600 a year of an intermediate gear shaft, for the drive that rolls a robot's forearm. It takes power from the motor's pinion through a gear it carries, and passes it on to a larger gear. Depths are from the gear case's rim, inward positive, in mm.

- Gear to be driven: module 1, 74 teeth, depth 2 to 12, centre distance 46.
- Gear carried: 8 wide, bore 14 with a 5 mm keyway, 63.5 at its tooth roots; it must sit at 33 to 41.
- Ball bearings 12 x 28 x 8, at -8 to 0 and at 43 to 51.

The shaft carries 15 N m at the peak and 6.7 lasting, reversing often, at up to 1300 rpm. The driven gear's play shows at the forearm, so backlash must be close to nothing. It runs in oil. Gear and bearings are pressed on before the shaft goes into the case.

With 74 teeth at module 1 and 46 mm between centres, the pinion has 2 x 46 - 74 = 18 teeth. Its root is only 15.5 mm across, so teeth and shaft are one piece.

At the peak the tooth force is 15 / 0.009 = 1700 N, or about 1700 / (10 x 0.31) = 550 MPa at the root. Case-hardened 16MnCr5 bears that. The teeth are 12 wide, 1 mm over the mating gear at each end, with ground flanks thinned by just 0.01 mm.

The shaft beside the teeth is 15 mm on one side and 15.4 on the other, both under the root, so the hob passes clear. The longer neck ends at 33 as a small shoulder that places the carried gear.

That gear's seat is ground to 14.03 mm. The press alone holds some 60 N m, four times the peak; a key in a slot 3 deep backs it up. The seat runs on to 43, where it becomes the shoulder for the inner bearing. The bearing's own rounded corner can reach 13.2 mm across, and a 0.5 mm chamfer like that on the shaft's other edges would leave the shoulder only 13.03, so the ring might find no face to stop at. This edge is therefore broken by 0.1 mm at most, which leaves 13.83; the carried gear's bore has a lead-in of its own. Both journals are ground to 12.01 mm.

The part in CadQuery (millimetres):

```python
"""J4 fast pinion shaft."""

import math
import cadquery as cq

LEAD_IN = 0.5
SHOULDER_BREAK = 0.1  # at most, on a low shoulder: a bearing's ring needs the face that is left
GROUND_FLANKS = 0.01  # what comes off each tooth for backlash, in modules
MODULE, TEETH, WIDTH = 1, 18, 12
WHEEL_BORE = 14
SMALL_BEARING = (12, 28, 8)  # 6001
CASE_RIM = -168
CASE_FLOOR = -125

JOURNAL, WHEEL_SEAT = SMALL_BEARING[0] + 0.01, WHEEL_BORE + 0.03
FAST_TEETH = 1
FAST_WHEEL = 33
GEAR_ROOM = CASE_FLOOR - CASE_RIM
KEY_LONG = 8


def polar(r, angle):
    return r * math.cos(math.radians(angle)), r * math.sin(math.radians(angle))


def teeth(sketch):
    """Draws the outline of an involute spur gear, 20 degrees, with a tooth on +x; the blank trims its tips."""
    pitch, pressure = MODULE * TEETH / 2, math.radians(20)
    base, tip, root = pitch * math.cos(pressure), pitch + 1.05 * MODULE, pitch - 1.25 * MODULE
    middle, step = (base + tip) / 2, 360 / TEETH

    def half(r):
        lean = math.acos(min(base / r, 1))
        return math.degrees((math.pi / 2 - GROUND_FLANKS) / TEETH + math.tan(pressure) - pressure - math.tan(lean) + lean)

    sketch = sketch.moveTo(*polar(root, -half(root)))
    for k in range(TEETH):
        at = k * step
        sketch = (
            sketch.lineTo(*polar(base, at - half(base)))
            .threePointArc(polar(middle, at - half(middle)), polar(tip, at - half(tip)))
            .threePointArc(polar(tip, at), polar(tip, at + half(tip)))
            .threePointArc(polar(middle, at + half(middle)), polar(base, at + half(base)))
            .lineTo(*polar(root, at + half(root)))
            .threePointArc(polar(root, at + step / 2), polar(root, at + step - half(root)))
        )
    return sketch.close()


tip_r = MODULE * (TEETH + 2) / 2
journal_r, seat_r = JOURNAL / 2, WHEEL_SEAT / 2
start, end = -SMALL_BEARING[2], GEAR_ROOM + SMALL_BEARING[2]
teeth_end = FAST_TEETH + WIDTH

# The outside of the shaft as (radius, z), from its start to its end.
profile = [
    (0, start),
    (journal_r - LEAD_IN, start),
    (journal_r, start + LEAD_IN),
    (journal_r, 0),
    (7.5 - LEAD_IN, 0),
    (7.5, LEAD_IN),
    (7.5, FAST_TEETH),
    (tip_r - LEAD_IN, FAST_TEETH),
    (tip_r, FAST_TEETH + LEAD_IN),
    (tip_r, teeth_end - LEAD_IN),
    (tip_r - LEAD_IN, teeth_end),
    (7.7, teeth_end),
    (7.7, FAST_WHEEL),
    (seat_r, FAST_WHEEL),
    (seat_r, GEAR_ROOM - SHOULDER_BREAK),
    (seat_r - SHOULDER_BREAK, GEAR_ROOM),
    (journal_r, GEAR_ROOM),
    (journal_r, end - LEAD_IN),
    (journal_r - LEAD_IN, end),
    (0, end),
]
shaft = cq.Workplane("XZ").polyline(profile).close().revolve(360, (0, 0, 0), (0, 1, 0))

gaps = teeth(cq.Workplane("XY", origin=(0, 0, FAST_TEETH)).circle(2 * tip_r)).extrude(WIDTH)

# DIN 6885, 5 wide and 3 deep.
keyseat = (
    cq.Workplane("YZ", origin=(seat_r, 0, FAST_WHEEL + 0.5 + KEY_LONG / 2))
    .slot2D(KEY_LONG, 5, 90)
    .extrude(-3)
)

result = shaft.cut(gaps).cut(keyseat)
```
